- Divides an incubator shaker's chamber from its rear machinery bay, and passes the circulating air.
- Datum in mm: x from the centre plane, y forward from the cabinet's rear, z up from the bench. Chamber-side face at y = 200; the chamber floor, top at z = 132, meets it.
- Fits between side panels at x = ±273.1, under a roof at z = 544.1 whose side flanges hang to z = 529.
- Below, it reaches into a base channel: floor z = 18.8, sides x = ±267.3 up to z = 75, inside radius 5.5.
- Behind it hang, about 5 kg in all (estimate):
  - two fans, 118 mm bore, at x = ±187, z = 402, each with M4 screws 74.25 mm above, below and inboard;
  - an evaporator, 210 × 180 mm, centred on x = 0, z = 402, M4 at x = ±118, z = 321 and 483;
  - an air box, M4 at x = ±77 and ±231, z = 290 and 514.
- Cables pass in 19 mm grommets at (x, z) = (236, 60) and (205, 530).
- Air at 5 to 60 °C, ethanol wiping. 400 a year.

Everything that treats the air hangs on this wall, so its hole pattern matters most. Laser cutting places all the openings in one flat blank of 1.9 mm steel. Two 17 mm side flanges are then folded rearward for spot welds to the side panels, and powder coating follows welding.

Air leaves the chamber through two 116 mm holes and returns through six slots of 208 × 23 mm in front of the evaporator. The slots give 6 × 208 × 23 = 28,700 mm², against 21,100 mm² for the fan holes, so the return is not the narrower passage. Webs of 7 mm remain between slots.

The flanges run only from z = 80 to 528, which clears the base's sides and the roof's flanges. Between them the flat sheet continues, up to 0.3 mm below the roof and down to 2 mm above the base. The lower tongue is 522 mm wide, so that it passes inside the base's bend radius.

The model, in CadQuery:

```python
"""Back wall."""

import cadquery as cq

PANEL_T = 1.9
BASE_T = 4.76
BEND = 2 * PANEL_T
HALF_W = 275
TOP = 546
INSIDE = HALF_W - PANEL_T
LAP = 17
WALL_Y = 200
BASE_Z = 14
BASE_RIM = 75
BASE_TOP = BASE_Z + BASE_T
GROMMET_HOLE = 19
WALL_GROMMETS = [(236, 60), (205, 530)]
AIR_Z = 402
AIR_SCREWS = [(x, AIR_Z + s * 112) for x in (-231, -77, 77, 231) for s in (-1, 1)]
FAN_X, FAN_OPENING, FAN_LUG = 187, 116, 74.25
FAN_SCREWS = [(s * (FAN_X + u), AIR_Z + v) for s in (-1, 1) for u, v in ((0, FAN_LUG), (-FAN_LUG, 0), (0, -FAN_LUG))]
GRILLE_SLOT, GRILLE_PITCH = (208, 23), 30
COIL_SCREWS = [(s * 118, k * 81) for s in (-1, 1) for k in (-1, 1)]


def at_y(y):
    """Looks toward the rear."""
    return cq.Workplane("XZ", origin=(0, y, 0))


def block(width, depth, height, y, z):
    """A box centred on x that starts at y and z."""
    return cq.Workplane("XY", origin=(0, y, z)).box(width, depth, height, centered=(True, False, False))


low, high = BASE_RIM + 5, TOP - LAP - 1

# Wall with a bent flange at each side
wall = block(2 * INSIDE, LAP, high - low, WALL_Y - LAP, low).edges("|Z and >Y").fillet(BEND)
inner = (
    block(2 * (INSIDE - PANEL_T), LAP - PANEL_T, high - low, WALL_Y - LAP, low)
    .edges("|Z and >Y")
    .fillet(PANEL_T)
)
wall = wall.cut(inner)

# Flat laps below and above the flanges
wall = wall.union(block(2 * INSIDE - 24, PANEL_T, low, WALL_Y - PANEL_T, BASE_TOP + 2))
wall = wall.union(
    block(2 * (INSIDE - BEND), PANEL_T, 2 * LAP, WALL_Y - PANEL_T, TOP - PANEL_T - 0.3 - 2 * LAP)
)

# Grille and fan openings
grille = (
    at_y(WALL_Y)
    .center(0, AIR_Z)
    .rarray(1, GRILLE_PITCH, 1, 6)
    .rect(*GRILLE_SLOT)
    .extrude(PANEL_T)
    .edges("|Y")
    .fillet(1.5)
)
fans = at_y(WALL_Y).pushPoints([(-FAN_X, AIR_Z), (FAN_X, AIR_Z)]).circle(FAN_OPENING / 2).extrude(PANEL_T)
wall = wall.cut(grille).cut(fans)

# Screw and grommet holes
screws = (
    at_y(WALL_Y)
    .pushPoints(AIR_SCREWS + FAN_SCREWS + [(x, AIR_Z + z) for x, z in COIL_SCREWS])
    .circle(4.5 / 2)
    .extrude(PANEL_T)
)
grommets = at_y(WALL_Y).pushPoints(WALL_GROMMETS).circle(GROMMET_HOLE / 2).extrude(PANEL_T)

result = wall.cut(screws).cut(grommets)
```
